Between two wheels of a stair-climbing track, the toothed side of the belt needs a surface to slide on. Distances run along the track from the lower wheel's axle, and depths are below the line through both axles.

- The upper axle is at 204 mm, and at 196 mm when the belt is slack.
- Both wheels have a running surface of 42.7 mm radius between flanges 31 mm apart.
- An aluminium rail from 35 to 160 mm offers a flat face 34.6 mm down, with M4 threads at 60 and 135 mm.
- The belt is 30 mm wide. Its fabric-faced tooth tips run 42.7 mm down, at up to 0.16 m/s.
- A stair edge presses the belt up with as much as 860 N.
- The part wears, gets wet and gritty, and must be replaceable from the belt side.
- 400 a year.

Low friction against fabric and good wear in grit point to polyethylene, here HDPE of ultra-high-molecular grade. It is cut from 8 mm strip, 30 mm wide, so it passes between the wheel flanges.

The ends decide how well the belt is backed. I start the strip 21 mm from the lower axle. A square end there would have a corner 40.5 mm from the axle and foul the wheel. A 30° wedge with a 1.2 mm nose clears the running surface by 3.7 mm. The strip is 153 mm long, so the upper nose keeps 21.7 mm from its axle even with the belt slack.

The two countersinks are deep enough to put the M4 heads 3 mm below the sliding face. That is the wear allowance before the belt would touch steel.

The part in CadQuery (millimetres):

```python
"""Ramp strip: y runs along the track from its lower nose, 21 mm from the lower axle, and z up from its sliding face to the rail."""

import math
import cadquery as cq

BELT_WIDTH = 30
STRIP = 8
STRIP_WEAR = 3
STRIP_NOSE = 1.2
STRIP_WEDGE = 30
RAMP_RAIL = dict(start=21, length=153, side=(50, 103), under=(39, 114))
CLEARANCE = {3: 3.4, 4: 4.5, 5: 5.5, 6: 6.6, 8: 9}
SUNK_HEAD = {3: (6.72, 1.86, 2), 4: (8.96, 2.48, 2.5), 5: (11.2, 3.1, 3), 6: (13.44, 3.72, 4)}


def wedge_run(z):
    """How far behind a strip's nose its wedge is so high."""
    return (z - STRIP_NOSE) / math.tan(math.radians(STRIP_WEDGE))


rail = RAMP_RAIL

end = [(wedge_run(STRIP), STRIP), (0, STRIP_NOSE), (STRIP_NOSE, 0)]
result = (
    cq.Workplane("YZ")
    .polyline([*end, *[(rail["length"] - y, z) for y, z in end[::-1]]])
    .close()
    .extrude(BELT_WIDTH / 2, both=True)
    # screw holes, sunk from the sliding face
    .copyWorkplane(cq.Workplane("YX"))
    .pushPoints([(y, 0) for y in rail["under"]])
    .cskHole(CLEARANCE[4], SUNK_HEAD[4][0] + 2 * STRIP_WEAR, 90)
)
```
